- Job: to narrow the gap round a robot's shoulder reducer, so that dust and dropped screws stay out of it.
- Datum: the shoulder axis and the end face of the cast arm barrel, 121 mm across.
- A 116 mm recess in that face holds the reducer. The heads of its flange screws reach out to a 109 mm circle, 3.5 mm below the face, and must stay reachable with this part in place.
- The fixed cheek opposite is 3 mm from the barrel's face. The joint turns through 228° at up to 360°/s, and nothing may rub.
- The part must come out again when the reducer is changed.
- Indoor air, no load. We need 30 a year.

A rubbing lip would add friction to a measuring arm, and the reducer has its own seals. A plain labyrinth is enough: a thin ring that leaves 1.4 mm to the cheek in place of 3.

It is turned from 6061 tube in one chucking, so spigot and rim run true to each other, and then black anodised. The 3 mm spigot is 116.09 mm across and presses into the 116 mm recess without screws. Even if the casting did not give at all, the ring would see 0.09/116×69,000 = 54 MPa.

The bore is 111 mm, so a key still reaches the screws on their 102 mm circle, and their heads, which reach out to 109 mm, pass through. The rim matches the barrel's 121 mm. Under it runs a groove 0.8 mm wide and 1.5 deep, where a blade can lift the ring out.

CAD program (build123d, mm):

```python
"""J2 seal ring."""

from collections import namedtuple
from build123d import *

ADD = Mode.ADD
WAY = {"x": Vector(1, 0, 0), "y": Vector(0, 1, 0), "z": Vector(0, 0, 1)}


def level(axis, at):
    return {"x": Plane.YZ.offset(at), "y": Plane.XZ.offset(-at), "z": Plane.XY.offset(at)}[axis]


def spun(axis, profile, mode=ADD, spot=(0, 0)):
    """A profile of (radius, place along the axis), revolved."""
    plane = Plane(level(axis, 0).from_local_coords(spot), z_dir=WAY[axis])
    revolve(plane * (Plane.XZ * Face(Wire.make_polygon(profile))), Axis(plane.origin, plane.z_dir), mode=mode)


Reducer = namedtuple("Reducer", "flange thick circle count screw body depth top length bore shaft face out_circle out_count out_screw hub in_circle")
SIZE_25 = Reducer(115, 9, 102, 12, 4, 90, 27.5, 21, 54.5, 29, 35, 76, 57, 12, 4, 42, 35.5)


def seal_ring_profile(recess, outside):
    """A labyrinth ring, pressed into the mouth of a reducer's recess; a groove parts its rim from the barrel."""
    spigot, bore, neck = recess / 2 + 0.045, recess / 2 - 2.5, outside / 2 - 1.5
    return [(bore, -3), (spigot - 0.3, -3), (spigot, -2.7), (spigot, 0), (neck, 0), (neck, 0.8), (outside / 2, 0.8), (outside / 2, 1.6), (bore, 1.6)]


J2_RECESS = SIZE_25.flange + 1
J2_RING = seal_ring_profile(J2_RECESS, 121)
profile = J2_RING

with BuildPart() as part:
    spun("z", profile)

result = part.part
```
